Two of a quadcopter's four rotors turn anticlockwise, seen from above. This is their propeller, and a third goes in the box as a spare: 600,000 a year.

Heights count from the top end of the rotor shaft.

- Shaft: 2.98 mm diameter, with a flat 1.2 mm from its axis over the top 6 mm. An M1.6 screw with a 3.8 mm collar goes in from above and must seat on the shaft's end.
- Upper bearing: top face at -14.4 mm. Its inner ring turns with the shaft and is 3.8 mm across; its fixed ring starts at 5.2 mm. Leave 0.3 mm of end play.
- Motor hood: reaches -8.6 mm, out to 17 mm from the axis.
- Guard: spokes reach -6 mm at 68 mm radius, and the rail's ends come in to 75 mm.

In hover with payload it must lift 32 g on 4.1 mN m; at most it gets 5.5 mN m at 5,500 rpm. It will hit furniture and fingers.

A large, slow propeller needs the least power to hover. A diameter of 135 mm leaves 7.5 mm to the nearest guard end. The two blades are about 19 mm wide near the root and 11 mm near the tip. Their pitch falls from about 17° at 30 mm radius to 12° at the tip. The estimated lift at full torque is 42.5 g. Lift goes with torque, so 4.1 mN m gives 42.5 x 4.1 / 5.5 = 31.7 g: 1% under the 32 g needed, so hover has no margin. Both are still to be tested.

PP bends in a strike where a stiffer plastic would chip. The blades are 1.3 mm thick at the hub and thin toward the tip, and their edges stay at least 0.65 mm thick.

The hub reaches down to 0.3 mm above the bearing, so the long bore keeps the blades square to the shaft. A moulded flat takes the torque. The well's floor lies 0.1 mm below the shaft's end, so the collar seats on steel and only keeps the hub from lifting off.

At rest the hub's foot stands on the bearing's inner ring. The chamfer at the bore's mouth is only 0.1 mm, which leaves it a land about 0.23 mm wide there. A 0.3 mm chamfer would leave about 0.03 mm, which a knock from above would crush.

The part in FreeCAD (millimetres):

```python
"""Propeller A."""

import math

import FreeCAD as App
import Part
from FreeCAD import Vector

TOWER_TOP = 11
SHAFT_D = 2.98
SHAFT_L = 36
SHAFT_Z = -10.6
SHAFT_FLAT = 1.2
FLAT_L = 6
END_PLAY = 0.3
PROP_R, PROP_TOP, HUB_TOP_D, HUB_FOOT_D, HUB_WELL, HUB_MOUTH, HUB_PLAY = 67.5, 29, 6.2, 4.8, 4.1, 4.5, 0.1
PROP_FOOT = TOWER_TOP + END_PLAY
BLADE_PLAN = [(5, -7.3, 4), (14, -12.8, 1.5), (PROP_R, -5.5, 3), (PROP_R, 5.3, 3)]  # corners with their radii
BLADE = [(0, 10.5, -10.5, -1.8, -1.8, 0.9, 1.3), (7, 8.6, -12.4, -0.8, -4.6, 1, 1.3), (15, 7.6, -13.2, -0.7, -7, 1.1, 1.2),
         (30, 7.2, -11.4, -0.8, -6.6, 1, 1.1), (50, 6.5, -8.7, -1.2, -5.3, 0.8, 0.95), (70, 5.9, -5.8, -1.7, -4.1, 0.6, 0.8)]
BLADE_EDGE = 0.65


def tan(degrees):
    return math.tan(math.radians(degrees))


def values_at(rows, x):
    """A table's values at x, on smooth curves through its rows that run out level at both ends."""
    if x >= rows[-1][0]:
        return rows[-1][1:]
    k = max(i for i, row in enumerate(rows) if row[0] <= x)
    a, b = rows[k], rows[k + 1]
    step, t = b[0] - a[0], (x - a[0]) / (b[0] - a[0])

    def rise(i, c):
        return step * (rows[i + 1][c] - rows[i - 1][c]) / (rows[i + 1][0] - rows[i - 1][0]) if 0 < i < len(rows) - 1 else 0

    return [(1 - t) ** 2 * ((1 + 2 * t) * a[c] + t * rise(k, c)) + t * t * ((3 - 2 * t) * b[c] + (t - 1) * rise(k + 1, c)) for c in range(1, len(a))]


def post(d, tip, root, draft=0.7):
    """A round boss or cored hole along z: d across at its tip, wider toward its root."""
    height = abs(root - tip)
    radii = (d / 2, d / 2 + height * tan(draft))
    return Part.makeCone(*(radii if root > tip else radii[::-1]), height, Vector(0, 0, min(tip, root)))


def outline(corners):
    """A polygon from (x, y, radius) corners."""
    points = [Vector(x, y, 0) for x, y, radius in corners]
    arcs = []
    for i, (x, y, radius) in enumerate(corners):
        corner = points[i]
        back = (points[i - 1] - corner).normalize()
        ahead = (points[(i + 1) % len(points)] - corner).normalize()
        half = back.getAngle(ahead) / 2
        reach = radius / math.tan(half)
        middle = corner + (back + ahead).normalize() * (radius / math.sin(half) - radius)
        arcs.append((corner + back * reach, middle, corner + ahead * reach))
    edges = []
    for i, (start, middle, end) in enumerate(arcs):
        edges.append(Part.Arc(start, middle, end).toShape())
        edges.append(Part.LineSegment(end, arcs[(i + 1) % len(arcs)][0]).toShape())
    return Part.Face(Part.Wire(edges))


def blade_sections(count=21):
    """For each station from tip to tip: its two edges and its middle, and its thickness."""
    reach = BLADE[-1][0]
    mirrored = [(-r, -trail, -lead, z_trail, z_lead, *rest) for r, lead, trail, z_lead, z_trail, *rest in BLADE[:0:-1]]
    for k in range(count):
        x = reach * (2 * k / (count - 1) - 1)
        lead, trail, z_lead, z_trail, camber, thick = values_at(mirrored + BLADE, x)
        yield Vector(x, lead, z_lead), Vector(x, (lead + trail) / 2, (z_lead + z_trail) / 2 + camber), Vector(x, trail, z_trail), thick


def make_propeller_a():
    """Turns anticlockwise, seen from above. Origin at the top of the hub, 3.6 above the shaft's end.
    TOWER_TOP, SHAFT_Z and PROP_TOP count from the seam of the craft's shells, 25.4 below the shaft's end."""
    shaft_end, foot = SHAFT_Z + SHAFT_L - PROP_TOP, PROP_FOOT - PROP_TOP
    sections = []
    for lead, middle, trail, thick in blade_sections():
        edge, belly = Vector(0, 0, BLADE_EDGE / 2), Vector(0, 0, thick / 2)
        sections.append(Part.Wire([
            Part.Arc(lead + edge, middle + belly, trail + edge).toShape(),
            Part.LineSegment(trail + edge, trail - edge).toShape(),
            Part.Arc(trail - edge, middle - belly, lead - edge).toShape(),
            Part.LineSegment(lead - edge, lead + edge).toShape(),
        ]))
    blades = Part.makeLoft(sections, True, False, False, 8)
    plan = outline([*BLADE_PLAN, *[(-x, -y, r) for x, y, r in BLADE_PLAN]])
    blades = blades.common(plan.translated(Vector(0, 0, -12)).extrude(Vector(0, 0, 24)))

    hub = Part.makeCone(HUB_FOOT_D / 2, HUB_TOP_D / 2, -foot - 1, Vector(0, 0, foot))
    hub = hub.fuse(post(HUB_TOP_D - 0.1, 0, -1, math.degrees(math.atan(0.05))))
    p = blades.fuse(hub).removeSplitter()

    # Through bore with a tapered mouth, and a flat that takes the torque
    p = p.cut(post(SHAFT_D + 0.04, foot + HUB_MOUTH, foot, 0.7))
    bore_top = foot + HUB_MOUTH
    bore = Part.makeCylinder(SHAFT_D / 2 + 0.02, shaft_end - bore_top, Vector(0, 0, bore_top))
    flat = Part.makeBox(4, 2, FLAT_L, Vector(-2, SHAFT_FLAT + 0.02, shaft_end - FLAT_L + HUB_PLAY))
    p = p.cut(bore.cut(flat)).removeSplitter()

    # Kept small, so that the foot has a land on the bearing's inner ring
    foot_edges = [e for e in p.Edges if abs(e.CenterOfMass.z - foot) < 1e-3]
    p = p.makeChamfer(0.1, [min(foot_edges, key=lambda e: e.Length)])

    # The shaft stands proud of the well's floor: the screw seats on steel, and its collar only keeps the hub on
    return p.cut(post(HUB_WELL, shaft_end - HUB_PLAY, 0, 1)).removeSplitter()


result = make_propeller_a()
Part.show(result)
```
